Two equal gears join an upright shaft to a level axle in the turning drive of a toy. One design serves both places. All lengths are in mm from the point where the two axes cross.

- Ratio 1:1, axes at 90 degrees.
- Both shafts have a 2.5 seat, with a knurl under the gear that stands 0.25 over it on the diameter. The axle's shoulder faces the gear at 3.2, the upright shaft's at 8.1. The gear is pressed home against either.
- Bearing walls stand 8.2 out along the axle and 8.25 up the shaft.
- The floor of the housing lies 5.9 below the axle.
- Torque: 17 mN m in use and 61 mN m stalled, at about 135 rpm.
- Light grease, some dust from the floor.
- 200,000 a year, two in each toy.

The floor at 5.9 mm limits the diameter, so I use 12 teeth of module 0.8: 9.6 mm at the pitch circle and 10.7 mm outside, which leaves about 0.5 mm.

At stall, 61 mN m at a mean radius of 3.85 mm is 16 N on a tooth. Over 2.7 mm of full tooth length this gives about 30 MPa with a form factor of 0.3. Acetal bears that, and it runs quietly against itself at this low speed.

The front face is at 3.2 mm and the end of the hub at 8.1 mm, so the same gear meets the axle's shoulder with its face and the shaft's with its hub. Both ends of the bore are chamfered, since it is pressed on from either side. The bore is 2.44 mm, a press of 0.06 mm over the 4.3 mm between the chamfers. The shaft's knurl bites into it and carries the torque when the acetal has relaxed. The gate is sunk in a notch in the hub, clear of the shoulder.

The model, in build123d:

```python
"""Mitre gear."""

import math
from build123d import *

DRAFT = 1.0
LEAD_IN = 0.3  # chamfer on bores, sockets, spigots and shaft ends
MODULE = 0.5
BACKLASH = 0.1
ADDENDUM = 1
DEDENDUM = 1.25
PRESSURE = 20
MITRE_SEAT = 2.5
PRESS = 0.06
HUB_D = 4.6
MITRE_HUB_D = 5.4
MITRE_N = 12
GATE_NOTCH_W, GATE_NOTCH_DEEP = 1.6, 0.6  # a notch in a gear's end sinks its gate below the thrust face
MITRE_MODULE, MITRE_FACE, MITRE_TOE, MITRE_BACK, MITRE_HUB = 0.8, 3.2, 4.1, 6.6, 8.1  # lengths from the point where the axes cross


def grown(points, by):
    """The corners of a polygon, moved outward."""
    flat = [Vector(p[0], p[1]) for p in points]
    turn = math.copysign(1, sum(a.cross(b).Z for a, b in zip(flat, flat[1:] + flat[:1])))
    out = []
    for k, p in enumerate(flat):
        a, b = (p - flat[k - 1]).normalized(), (flat[(k + 1) % len(flat)] - p).normalized()
        q = p + (a + b).cross(Vector(0, 0, turn)) * (by / (1 + a.dot(b)))
        out.append((q.X, q.Y, *(max(r + by * math.copysign(1, a.cross(b).Z * turn), 0.2) for r in points[k][2:])))
    return out


def outline(points, by=0.0):
    """A face from corners (x, y) or (x, y, radius)."""
    points = grown(points, by)
    with BuildSketch() as sketch:
        with BuildLine():
            Polyline(*[p[:2] for p in points], close=True)
        make_face()
        for x, y, radius in (p for p in points if len(p) > 2):
            fillet(sketch.vertices().sort_by_distance((x, y, 0))[0], radius)
    return sketch.face()


def oblong(x0, x1, y0, y1, radius=None):
    return outline([(x, y, radius) if radius else (x, y) for x, y in ((x0, y0), (x1, y0), (x1, y1), (x0, y1))])


def prism(face, plane, length, draft=DRAFT):
    """A face, extruded from a plane and narrowing on its way."""
    face = face if face.normal_at().Z > 0 else -face
    solid = Solid.extrude(face, (0, 0, length))
    if draft:
        solid = solid.draft([wall for wall in solid.faces() if abs(wall.normal_at().Z) < 0.5], Plane.XY, draft)
    return plane * solid


def tall(face, z0, z1, draft=DRAFT):
    """An outline in x and y, extruded from z0 to z1 and narrowing on its way."""
    solid = prism(face, Plane.XY, abs(z1 - z0), draft)
    return Pos(0, 0, z0) * (solid.mirror(Plane.XY) if z1 < z0 else solid)


def rod(start, end, d, draft=0.0):
    """A round of diameter d at its start, widening by the draft."""
    way = Vector(end) - Vector(start)
    plane = Plane(start, z_dir=way)
    return Solid.make_cone(d / 2, d / 2 + way.length * math.tan(math.radians(draft)), way.length, plane) if draft else Solid.make_cylinder(d / 2, way.length, plane)


def turned(points):
    """A profile of (radius, z) or (radius, z, corner radius), turned about z."""
    return Solid.revolve(Plane.XZ * outline(points), 360, Axis.Z)


def lead_in(mouth, way, d):
    """The chamfer at the mouth of a hole that runs in along way."""
    return rod(Vector(mouth) - Vector(way) * 0.1, Vector(mouth) + Vector(way) * (LEAD_IN + 0.1), d + 2 * LEAD_IN + 0.2, -45)


def upright(at, z0, z1, d, draft=0.0):
    return rod((*at, z0), (*at, z1), d, draft)


def involute(angle):
    return math.tan(angle) - angle


def tooth_half_angle(teeth, shift, radius, module=MODULE):
    """Half the angle that an involute tooth fills at a radius, in radians. With no shift, each gear of the pair gives half the backlash."""
    pressure, pitch = math.radians(PRESSURE), module * teeth / 2
    thick = module * (math.pi / 2 + 2 * shift * math.tan(pressure)) - BACKLASH * (0.5 - shift)
    return thick / 2 / pitch + involute(pressure) - involute(math.acos(min(pitch * math.cos(pressure) / radius, 1)))


def flank(teeth, shift, module=MODULE):
    """Points up one flank of a tooth that stands on +x."""
    root, tip = module * (teeth / 2 + shift - DEDENDUM), module * (teeth / 2 + shift + ADDENDUM)
    radii = [root + (tip - root) * k / 5 for k in range(6)]
    return [Vector(r, 0).rotate(Axis.Z, math.degrees(tooth_half_angle(teeth, shift, r, module))) for r in radii]


def gate_notch(face, way=1):
    """From the bore outward, in an end face that looks along z or against it."""
    return tall(oblong(0, HUB_D, -GATE_NOTCH_W / 2, GATE_NOTCH_W / 2), face + way * 0.1, face - way * GATE_NOTCH_DEEP, 5)


pitch, lean = MITRE_MODULE * MITRE_N / 2, math.sqrt(0.5)
cone = pitch / lean
points = flank(MITRE_N / lean, 0, MITRE_MODULE)

def section(distance):
    k = distance / cone
    sides = [[Vector(pitch + (p.X - cone) * lean, way * p.Y, pitch - (p.X - cone) * lean) * k for p in [points[0] - Vector(0.15, 0), *points[1:]]] for way in (1, -1)]
    return Wire([Edge.make_spline(sides[0]), Edge.make_line(sides[0][-1], sides[1][-1]), Edge.make_spline(sides[1][::-1]), Edge.make_line(sides[1][0], sides[0][0])])

rim, sunk = pitch + MITRE_MODULE * ADDENDUM * lean, MITRE_MODULE * (DEDENDUM + 0.05) * lean
steep = (pitch + sunk) / (pitch - sunk)
bore = MITRE_SEAT - PRESS
tooth = Solid.make_loft([section(MITRE_TOE), section(cone * 1.25)], ruled=True)
with BuildPart() as gear:
    add(turned([(0, MITRE_FACE), (MITRE_FACE / steep, MITRE_FACE), (rim + 1, (rim + 1) * steep), (0, (rim + 1) * steep)]))
    with PolarLocations(0, MITRE_N):
        add(tooth)
    add(turned([(0, 0), (rim, 0), (rim, MITRE_BACK), (0, MITRE_BACK)]), mode=Mode.INTERSECT)
    add(upright((0, 0), MITRE_BACK, MITRE_HUB, MITRE_HUB_D))
    add([upright((0, 0), 0, 10, bore), lead_in((0, 0, MITRE_FACE), (0, 0, 1), bore), lead_in((0, 0, MITRE_HUB), (0, 0, -1), bore), gate_notch(MITRE_HUB)], mode=Mode.SUBTRACT)

result = gear.part
```
